Both ends of a track's drive shaft run in 6002 bearings (15 × 32 × 9 mm), and each bearing has to be carried by a side plate only 2 mm thick. The plate has a 34.2 mm hole on the shaft's axis and four 5.5 mm holes on a 44 mm circle. With the plate's inner face as datum, the bearing, already pressed on the shaft, lies from 2.2 to 11.2 mm inboard. The shaft needs 0.2 mm of end float each way. Tread blocks sweep past at a radius of 44.5 mm. The worst radial load is 1.1 kN. Four per cart makes 400 a year.

The plate is too thin to seat a bearing, so a turned 6061 ring carries it inboard. The ring is 55 mm in diameter, which leaves 17 mm to the passing blocks.

A 34 mm spigot, 1.8 mm long, centres it without standing through the plate. The seat is 32.02 mm, a sliding fit, because the bearing is tight on the shaft and must float. A 2 mm floor stops the outer ring after 0.2 mm; its 26 mm opening stays clear of the inner ring.

Four M5 threads run through the full 11 mm, with about 3.5 mm of metal to the bearing seat. The spigot has play, so the screws' clamp carries the load: four at about 4 kN with friction of 0.15 hold 2.4 kN, against 1.1 kN. Over the seat, 1,100 / (32 × 9) gives under 4 MPa.

The part in build123d (millimetres):

```python
"""Bearing housing. Z = 0 lies on the side plate, and the spigot points into it."""

import math
from build123d import *

BEARING = {6801: (12, 21, 5, 14.9), 6001: (12, 28, 8, 17.1), 6002: (15, 32, 9, 20.4)}  # bore, outside, width, inner ring
SEAT_SLIP = 0.02
EDGE = 0.4  # lead-in chamfer of turned pieces
HOUSING_D, HOUSING_FLOOR, HOUSING_BORE, HOUSING_CIRCLE = 55, 2, 26, 44
SPIGOT_D = 34
SPIGOT_LENGTH = 1.8
HOUSING_LENGTH = HOUSING_FLOOR + BEARING[6002][2]
DOWNWARD = (Align.CENTER, Align.CENTER, Align.MAX)


def polar(r, degrees):
    return Vector(r * math.cos(math.radians(degrees)), r * math.sin(math.radians(degrees)))


def section(*points):
    """Half the section of a turned piece, from points (radius, z)."""
    return Plane.XZ * Face(Wire.make_polygon(points))


HOUSING_BOLTS = [polar(HOUSING_CIRCLE / 2, 45 + 90 * k) for k in range(4)]

seat = (BEARING[6002][1] + SEAT_SLIP) / 2
with BuildPart() as housing:
    revolve(section((HOUSING_BORE / 2, SPIGOT_LENGTH), (SPIGOT_D / 2 - EDGE, SPIGOT_LENGTH), (SPIGOT_D / 2, SPIGOT_LENGTH - EDGE), (SPIGOT_D / 2, 0),
                    (HOUSING_D / 2, 0), (HOUSING_D / 2, EDGE - HOUSING_LENGTH), (HOUSING_D / 2 - EDGE, -HOUSING_LENGTH), (seat + EDGE, -HOUSING_LENGTH),
                    (seat, EDGE - HOUSING_LENGTH), (seat, -HOUSING_FLOOR), (HOUSING_BORE / 2, -HOUSING_FLOOR)), Axis.Z)
    with Locations(*HOUSING_BOLTS):
        Cylinder(5 / 2, HOUSING_LENGTH, align=DOWNWARD, mode=Mode.SUBTRACT)  # M5

result = housing.part
```
